A tabletop speaker robot needs 10,000 lower shells a year, for dry rooms, to close its body, let the sound out low at the back and sides, admit cooling air at the rear and hold the socket board. With the origin on the centre line at table level and the back toward +y, it stands on a ring Ø35 × 2; four 2 mm screws at radius 13.5, on the diagonals, enter the sound chamber's bosses at z 5.3; the chamber's meshed underside, at z 9.5, sends sound down through windows out to radius 17.5, and its wall is at radius 27; the waist's lip, radius 38.75 and 1.5 deep with a 6 mm rear notch, meets it at z 32.5. The board's underside is at z 23.6, with screws at (±8.4, 30.6) and a plug pressed in near (−28, 16); a USB-C plug body of 12.35 × 6.5 enters at z 26.4, and Ø3.5 button caps sit at x ±14.5, z 26.8.

Sound, air, plug and fingers all come through this shell, so the openings are sorted by direction. Those underneath form in the ABS mould's main pull. The USB window and button holes share one slide at the back.

Eighteen wedge-shaped outlets give about 408 mm². Two rings and two radial walls lead the sound to them and shut off the bowl's middle and front. Five curved slots further out, between the rear grooves, let in about 100 mm² of air.

The window is 13 × 7.2 mm, about 0.3 mm clear round the largest plug. Each button hole lies in a dish 7.6 mm wide and 0.7 mm deep, so a cap can sit flush and still be pressed. Ribs brace the board's bosses against the USB plug's push, and another stands under the board near its lead's plug.

The wall is 2 mm, and the flat floor above the ring about 1.7 mm. Twelve blind grooves, 0.55 mm deep, decorate the outside.

The model, in CadQuery:

```python
"""Bowl."""

import math
import cadquery as cq

WALL = 2
DRAFT, STRAIGHT_PIN = 0.6, 5.2  # degrees on bosses and ribs; the depth of hole that goes without
FOOT_T = 2
SEAM_Z = 32.5  # between bowl and waist
BOWL_R, BOWL_EDGE = 40, 0.7
BOWL_SKIN = ((18.5, FOOT_T), (25.8, 6.7), (30.7, 10.9), (35.6, 16.9), (38.7, 23.3), (BOWL_R, SEAM_Z - BOWL_EDGE)), (30, 88.5)  # and the slope at each end
GROOVES, GROOVE_Z, GROOVE_R, GROOVE_DEPTH = 12, (7.2, 24.3), 1, 0.55
PILOT = 1.6
CLEAR = 2.3
BOSS = 4.5
RIB = 1.2
LAP_H, LAP_R, LAP_PLAY, LAP_KEY = 1.5, 38.75, 0.15, 6
BOWL_SCREW_R, BOWL_SCREW_Z, BOWL_PAD_Z, BOWL_PAD_D, BOWL_SINK_D = 13.5, 3.9, 5.3, 7.8, 4.6
OUTLETS, OUTLET_STEP, OUTLET_R, OUTLET_WEB = 18, 12, (18.2, 25.3), 1.3  # a fan of sound outlets under the back and sides
BAFFLE_R, BAFFLE_Z, DUCT_R, DUCT_AZIMUTH = 27.4, 16, 10.6, 62  # two rings and two walls lead the sound straight to the outlets
INLET_R, INLET_SPAN, INLET_W, INLET_AZIMUTHS = 31.5, 12, 2.4, range(120, 241, 30)  # cooling air comes in between the grooves at the back
PORT_SIZE = (13, 7.2)
PORT_CORNER = 1
BUTTON_X, BUTTON_Z, BUTTON_D, BUTTON_PLAY = 14.5, 26.8, 3.6, 0.2
BUTTON_DISH_D, BUTTON_DISH = 7.6, 0.7  # each cap stands in a finger dish, flush with the skin
SOCKET_BOARD_Z = 23.6
SOCKET_BOARD_T = 1.2
SOCKET_SCREWS = ((-8.4, 30.6), (8.4, 30.6))
USB_H = 3.2
PORT_Z = SOCKET_BOARD_Z + SOCKET_BOARD_T + USB_H / 2
LINK_R = 32.6
LINK_REST_AZIMUTH = 253
CHAMBER_R, CHAMBER_WALL, CHAMBER_TAPER, CHAMBER_CORNER = 27.4, 1.8, 0.4, 3
CHAMBER_Z = 10
LEDGE_Z = CHAMBER_Z + CHAMBER_WALL
MESH_T = 0.5
MESH_Z = CHAMBER_Z - MESH_T


def polar(r, azimuth):
    return r * math.sin(math.radians(azimuth)), -r * math.cos(math.radians(azimuth))


def heading(angle, r=1):
    return r * math.cos(math.radians(angle)), r * math.sin(math.radians(angle))


BOWL_SCREWS = [polar(BOWL_SCREW_R, 45 + 90 * k) for k in range(4)]


def turned(*corners):
    """A solid of revolution about z through (radius, height) corners."""
    return cq.Workplane("XZ").polyline(corners).close().revolve(360, (0, 0), (0, 1))


def around(tool, angles):
    """Copies of a solid, turned about z by each of the angles."""
    copies = [tool.rotate((0, 0, 0), (0, 0, 1), angle).val() for angle in angles]
    return cq.Workplane(obj=cq.Compound.makeCompound(copies))


def taper(length):
    return abs(length) * math.tan(math.radians(DRAFT))


def boss(d, root, tip, at=(0, 0)):
    """An upright boss with draft, d across at its tip."""
    r = d / 2
    return turned((0, root), (r + taper(tip - root), root), (r, tip), (0, tip)).translate((*at, 0))


def pilot(d, mouth, floor, at=(0, 0)):
    """A cored hole with a lead-in at its mouth. A deep one has draft, and is d across a third of the way in."""
    lead, depth = math.copysign(0.3, floor - mouth), abs(floor - mouth)
    draw = taper(depth) if depth > STRAIGHT_PIN else 0
    return turned(
        (0, mouth),
        (d / 2 + draw / 3 + 0.3, mouth),
        (d / 2 + draw / 3, mouth + lead),
        (d / 2 - 2 * draw / 3, floor),
        (0, floor),
    ).translate((*at, 0))


def rib(length, width, root, tip):
    """An upright rib with draft, length by width at its tip."""
    grow = 2 * taper(tip - root)
    return (
        cq.Workplane("XY", origin=(0, 0, root))
        .rect(length + grow, width + grow)
        .workplane(offset=tip - root)
        .rect(length, width)
        .loft(ruled=True)
    )


def spoke(at, r0, r1, width, root, tip):
    """A radial rib from radius r0 to r1, on the ray through a point."""
    turn = math.degrees(math.atan2(at[1], at[0]))
    return rib(r1 - r0, width, root, tip).translate(((r0 + r1) / 2, 0, 0)).rotate((0, 0, 0), (0, 0, 1), turn)


def vents(radius, azimuths, span, width, low, high):
    """Curved slots about the upright axis."""
    inner, outer, half = radius - width / 2, radius + width / 2, span / 2
    slot = (
        cq.Workplane("XY", origin=(0, 0, low))
        .moveTo(*heading(-half, outer))
        .threePointArc((outer, 0), heading(half, outer))
        .tangentArcPoint(heading(half, inner), relative=False)
        .threePointArc((inner, 0), heading(-half, inner))
        .tangentArcPoint(heading(-half, outer), relative=False)
        .close()
        .extrude(high - low)
    )
    return around(slot, [azimuth - 90 for azimuth in azimuths])


def skin_line(plane, inset=0):
    """The skin's outline on a workplane, or the line that runs a wall's thickness inside it."""
    points, slopes = BOWL_SKIN
    if inset:
        line = skin_line("XY").val()
        points = [
            line.positionAt(k / 10) + cq.Vector(0, 0, inset).cross(line.tangentAt(k / 10))
            for k in range(11)
        ]
    return cq.Workplane(plane).spline(points, tangents=[heading(a) for a in slopes], scale=False)


def skin_point(z):
    """The point of the skin's outline at a height, and the outward normal there."""
    line, low, high = skin_line("XY").val(), 0, 1
    for _ in range(25):
        middle = (low + high) / 2
        low, high = (middle, high) if line.positionAt(middle).y < z else (low, middle)
    return line.positionAt(low), line.tangentAt(low).cross(cq.Vector(0, 0, 1))


def bowl_body(inset=0):
    """The bowl as one solid up to above the seam, or the room inside it."""
    line, top = skin_line("XZ", inset), SEAM_Z + 5
    return (
        line.vLineTo(top)
        .hLineTo(0)
        .vLineTo(line.val().startPoint().z)
        .close()
        .revolve(360, (0, 0), (0, 1))
        .rotate((0, 0, 0), (0, 0, 1), -90)
    )


def groove():
    """One round-bottomed groove of the bowl, on the +x side."""
    low, high = GROOVE_Z
    spots = [point + out * (GROOVE_R - GROOVE_DEPTH) for point, out in map(skin_point, (low, (low + high) / 2, high))]
    arc = cq.Edge.makeThreePointArc(*[cq.Vector(p.x, 0, p.y) for p in spots])
    cutter = cq.Workplane(cq.Plane(arc.positionAt(0), (0, 1, 0), arc.tangentAt(0))).circle(GROOVE_R).sweep(arc)
    for end, way in ((0, -1), (1, 1)):
        plane = cq.Plane(arc.positionAt(end), (0, 1, 0), arc.tangentAt(end) * way)
        cutter = cutter.union(cq.Workplane(plane).sphere(GROOVE_R, angle1=0, angle2=90))
    return cutter


def rear_openings():
    """The window for the USB-C plug, and the two button holes in their dishes, along y."""
    buttons = [(-BUTTON_X, BUTTON_Z), (BUTTON_X, BUTTON_Z)]
    dishes = (
        cq.Workplane("XZ", origin=(0, 32, 0))
        .pushPoints(buttons)
        .circle(BUTTON_DISH_D / 2)
        .extrude(-30)
        .cut(bowl_body(BUTTON_DISH))
    )
    window = (
        cq.Workplane("XZ", origin=(0, 33.5, PORT_Z))
        .rect(*PORT_SIZE)
        .extrude(-30)
        .edges("|Y")
        .fillet(PORT_CORNER)
    )
    holes = (
        cq.Workplane("XZ", origin=(0, 32, 0))
        .pushPoints(buttons)
        .circle(BUTTON_D / 2 + BUTTON_PLAY)
        .extrude(-30)
    )
    return dishes.union(window).union(holes)


def outlet():
    """One wedge of the fan of sound outlets, at the back."""
    corners = [
        (side * (r * math.tan(math.radians(OUTLET_STEP / 2)) - OUTLET_WEB / 2), r)
        for side in (1, -1)
        for r in OUTLET_R[::side]
    ]
    return cq.Workplane("XY").polyline(corners).close().extrude(LEDGE_Z).edges("|Z").fillet(0.8)


def sound_duct():
    """The walls that shut off the bowl's middle and front under the chamber."""
    corner = CHAMBER_R - CHAMBER_TAPER - CHAMBER_CORNER
    left, right = [
        spoke(polar(1, side * DUCT_AZIMUTH), DUCT_R - RIB / 2, BAFFLE_R + RIB / 2, RIB, FOOT_T, BAFFLE_Z - 1)
        for side in (-1, 1)
    ]
    return (
        left.union(right)
        .cut(turned((0, MESH_Z), (corner, MESH_Z), (corner + BAFFLE_Z - MESH_Z, BAFFLE_Z), (0, BAFFLE_Z)))
        .union(turned((DUCT_R - RIB - 0.1, FOOT_T), (DUCT_R + 0.1, FOOT_T), (DUCT_R, MESH_Z), (DUCT_R - RIB, MESH_Z)))
        .union(
            turned(
                (BAFFLE_R - 0.1, MESH_Z),
                (BAFFLE_R + RIB, MESH_Z),
                (BAFFLE_R + RIB - 0.1, BAFFLE_Z),
                (BAFFLE_R + 0.4, BAFFLE_Z),
                (BAFFLE_R, BAFFLE_Z - 0.4),
            )
        )
        .intersect(bowl_body(WALL / 2))
    )


edge_x, edge_z = heading(45, BOWL_EDGE)
bowl = (
    skin_line("YZ")
    .threePointArc(
        (BOWL_R - BOWL_EDGE + edge_x, SEAM_Z - BOWL_EDGE + edge_z),
        (BOWL_R - BOWL_EDGE, SEAM_Z),
    )
    .lineTo(0, SEAM_Z)
    .lineTo(0, FOOT_T)
    .close()
    .revolve(360, (0, 0), (0, 1))
    .cut(bowl_body(WALL))
)

# rebate for the waist's lip, with a key at the back
key = (
    cq.Workplane("XY", origin=(0, LAP_R, SEAM_Z - LAP_H))
    .rect(LAP_KEY - 2 * LAP_PLAY, 4)
    .extrude(2 * LAP_H)
)
rebate = (
    cq.Workplane("XY", origin=(0, 0, SEAM_Z - LAP_H))
    .circle(LAP_R + LAP_PLAY)
    .extrude(2 * LAP_H)
    .cut(key)
)
bowl = bowl.cut(rebate)
bowl = bowl.cut(around(groove(), [(k + 0.5) * 360 / GROOVES for k in range(GROOVES)]))

for at in BOWL_SCREWS:
    bowl = bowl.union(boss(BOWL_PAD_D, FOOT_T + 1, BOWL_PAD_Z, at))
bowl = (
    bowl.faces("<Z")
    .workplane(origin=(0, 0, FOOT_T))
    .pushPoints(BOWL_SCREWS)
    .cboreHole(CLEAR, BOWL_SINK_D, BOWL_SCREW_Z - FOOT_T, BOWL_PAD_Z)
)
bowl = bowl.union(sound_duct())

room = bowl_body(WALL / 2)
for at in SOCKET_SCREWS:
    bowl = bowl.union(boss(BOSS, LEDGE_Z, SOCKET_BOARD_Z, at).intersect(room))
for at in SOCKET_SCREWS:  # carry the USB plug's push
    bowl = bowl.union(spoke(at, BAFFLE_R + 0.7, BOWL_R, RIB, LEDGE_Z, SOCKET_BOARD_Z - 1).intersect(room))
# carries the link plug's push
bowl = bowl.union(
    spoke(polar(1, LINK_REST_AZIMUTH), LINK_R - 2, BOWL_R, RIB, LEDGE_Z, SOCKET_BOARD_Z).intersect(room)
)
for at in SOCKET_SCREWS:
    bowl = bowl.cut(pilot(PILOT, SOCKET_BOARD_Z, LEDGE_Z, at).intersect(bowl_body(WALL - 0.2)))

bowl = bowl.cut(around(outlet(), [OUTLET_STEP * (k - (OUTLETS - 1) / 2) for k in range(OUTLETS)]))
bowl = bowl.cut(vents(INLET_R, INLET_AZIMUTHS, INLET_SPAN, INLET_W, 0, SOCKET_BOARD_Z))
bowl = bowl.cut(rear_openings())

result = bowl
```
